The camera arm of a walking machine swivels ±60° about a vertical axis. This part is the swivel: it turns in a fixed block and carries the arm's shoulder shaft.

z = 0 is the block's top face. In the block sit two ball bearings, 10 × 22 × 6 mm, from z = 0 to −6 and from −12 to −18, with a loose spacer between them. Their inner rings are 13.8 mm across. A gear motor below has its nose at z = −24, and its 4 mm shaft, with a flat 1.5 mm from the axis, reaches up to z = −17. It turns the swivel with 2 N m, and with up to 3 N m at its current limit of 1.2 A.

The shoulder shaft is 11 mm thick and lies level at z = 15. It must be held against turning and pulling out, over 18 mm of its length, and it leaves the part 15.5 mm from the swivel's axis. The arm's drive loads it with up to 10 N m. Outdoors; two a year.

One turned piece serves as spindle and shoulder, so nothing can work loose between them.

The spindle is 10.01 mm thick, a light press in both bearings, and ends at z = −23, 1 mm above the motor's nose. A flatted socket 14.2 mm deep in its end takes the motor's shaft. At the top a collar, 13 mm across and 1 high, rests on the inner ring only and keeps the body off the block.

The body is 31 mm across, which puts its side at the 15.5 mm asked for, and 30 high with a rounded top. A flat-bottomed bore of 11 mm, 18 deep, takes the shoulder shaft, and a 3 mm cross hole, reamed to grip its dowel, passes through body and shaft. At 10 N m the dowel shears with 130 MPa, which a hardened one stands easily.

Under the arm's load the spindle's neck is the weak place: 10 N m bend it with about 100 MPa. Aluminium 7075-T6 carries that at a third of steel's weight.

The motor's full torque sets the socket's depth. The shaft bears on half of its flat, 1.32 mm wide. A shaft that ends at z = −17 has only 6 mm of flat in the socket, so 3 N m would press the edge with 3 × 3000 / (6 × 1.32²) = 860 MPa, and the aluminium yields at about 500. The socket is therefore 14.2 mm deep, and whoever orders the motor is asked for a shaft and flat 8 mm longer, up to z = −9. Then 14 mm of the flat bear, and 3 N m press the edge with 3 × 3000 / (14 × 1.32²) = 370 MPa. With a shaft that ends at z = −17 the deeper socket gains nothing: such a motor must be limited to 1 N m, at about 0.4 A, which makes 3 × 1000 / (6 × 1.32²) = 290 MPa but is only half of the 2 N m that should turn the swivel. The socket's drilled end stays more than 5 mm below the neck.

CAD program (build123d, mm):

```python
"""Shoulder turret. z = 0 is the top of the swivel block; the shoulder's stub leaves toward -y."""

from collections import namedtuple
from math import radians, tan
from build123d import *

PRESS, LIGHT_PRESS = 0.02, 0.01  # interference of dowels and bearing rings; a light press has retaining compound too
MOTOR_SHAFT = 4
MOTOR_SOCKET = 14.2  # for a motor shaft 8 longer, of whose flat 14 bear; a motor whose shaft ends at z = -17 must be limited to 1 N m
CORNERS = {8: 11, 12: 16}  # driving squares: across flats, across corners
Gearing = namedtuple("Gearing", "wheel cap worm motor teeth centres face width hub square pocket back front")
SMALL = Gearing("Small worm wheel", "Small wheel cap", "Worm", "Arm motor", 20, 18.8, 10, 21, 14, 8, 29, 32, 16)
SHOULDER_H = 129
TURRET_D = 31
STUB_PIN = 10
SWIVEL_TOP_H = 114
SPINDLE = 23
X, Y, Z = Vector(1, 0, 0), Vector(0, 1, 0), Vector(0, 0, 1)
PITCH = {3: 0.5, 4: 0.7, 5: 0.8, 6: 1, 8: 1.25, 12: 1, 16: 1, 18: 1}


def at(origin, z=Z, x=None):
    return Plane(origin, x_dir=x, z_dir=z).location


def outline(*corners):
    """A polygon through corners (x, y) or (x, y, radius)."""
    with BuildSketch() as sketch:
        area = sum(a[0] * b[1] - a[1] * b[0] for a, b in zip(corners, corners[1:] + corners[:1]))
        Polygon(*[c[:2] for c in corners[:: 1 if area > 0 else -1]], align=None)
        for x, y, radius in (c for c in corners if len(c) == 3):
            fillet(sketch.vertices().sort_by_distance((x, y, 0))[0], radius)
    return sketch.sketch


def d_section(d, off=0.0):
    """A shaft of diameter d with its driving flat toward +x."""
    with BuildSketch() as sketch:
        Circle((d - off) / 2)
        with Locations((flat_at(d) - off / 2, 0)):
            Rectangle(d, d, align=(Align.MIN, Align.CENTER), mode=Mode.SUBTRACT)
    return sketch.sketch


def flat_at(d):
    return d / 2 - (0.5 if d < 8 else 1)


def turned(*profile):
    """A solid of revolution about z from corners (diameter, z) or (diameter, z, chamfer)."""
    with BuildPart() as part:
        with BuildSketch(Plane.XZ) as section:
            add(outline(*[(c[0] / 2, c[1]) for c in profile]))
            for d, z, size in (c for c in profile if len(c) == 3):
                chamfer(section.vertices().sort_by_distance((d / 2, z, 0))[0], size)
        revolve(axis=Axis.Z)
    return part.part


Bore = namedtuple("Bore", "kind at along d depth through mouth")


def plain(point, along, d, depth, through=True, mouth=0):
    return Bore("drill", Vector(point), Vector(along).normalized(), d, depth, through, mouth)


def dowelled(point, along, d, depth, through=True):
    """Reamed under size, to grip a dowel."""
    return plain(point, along, d - PRESS, depth, through)._replace(kind="ream")


def socket(point, along, d, depth):
    """A hole with a flat bottom."""
    return plain(point, along, d, depth, False)._replace(kind="flat")


def drilled(blank, *bores, studs=()):
    """The blank with its holes. studs: outside threads (d, from z, to z) on the piece's axis."""
    with BuildPart() as part:
        add(blank)
        for b in bores:
            wall = [(b.mouth, 0), (b.d, (b.mouth - b.d) / 2)] if b.mouth else [(b.d, 0)]
            wall.append((b.d, b.depth))
            if b.kind == "tap" and not b.through:
                wall += [(b.d - PITCH[b.d], b.depth), (b.d - PITCH[b.d], b.depth + 2 * PITCH[b.d])]
            point = 0 if b.through or b.kind in ("flat", "bore") else wall[-1][0] / 2 / tan(radians(59))
            add(at(b.at, b.along) * turned((0, 0), *wall, (0, wall[-1][1] + point)), mode=Mode.SUBTRACT)
    piece = part.part
    piece.blank, piece.bores = blank, bores
    piece.threads = [thread(False, b.d, b.at, b.at + b.along * b.depth) for b in bores if b.kind == "tap"]
    piece.threads += [thread(True, d, Z * start, Z * end) for d, start, end in studs]
    return piece


def thread(male, d, start, end):
    return {"male": male, "d": d, "pitch": PITCH[d], "from": list(start), "to": list(end)}


def with_motor_socket(spindle, z, way):
    """The end of a spindle at z takes a gearmotor's flatted shaft."""
    with BuildPart() as part:
        add(spindle)
        extrude(Plane.XY.offset(z) * d_section(MOTOR_SHAFT), way * MOTOR_SOCKET, mode=Mode.SUBTRACT)
    return drilled(part.part, plain((0, 0, z), Z * way, 2 * flat_at(MOTOR_SHAFT), MOTOR_SOCKET + 2, False))


axis, r, journal = SHOULDER_H - SWIVEL_TOP_H, TURRET_D / 2, (10 + LIGHT_PRESS) / 2
with BuildPart() as part:
    with BuildSketch(Plane.XZ):
        add(outline((0, -SPINDLE), (4.5, -SPINDLE), (journal, 0.5 - SPINDLE), (journal, 0), (6.5, 0), (6.5, 1), (r, 1), (r, 31, 10), (0, 31)))
    revolve(axis=Axis.Z)
spindle = with_motor_socket(part.part, -SPINDLE, 1)

result = drilled(spindle.blank, *spindle.bores, socket((0, -r, axis), Y, CORNERS[SMALL.square], 18), dowelled((r, STUB_PIN - r, axis), -X, 3, TURRET_D))
```
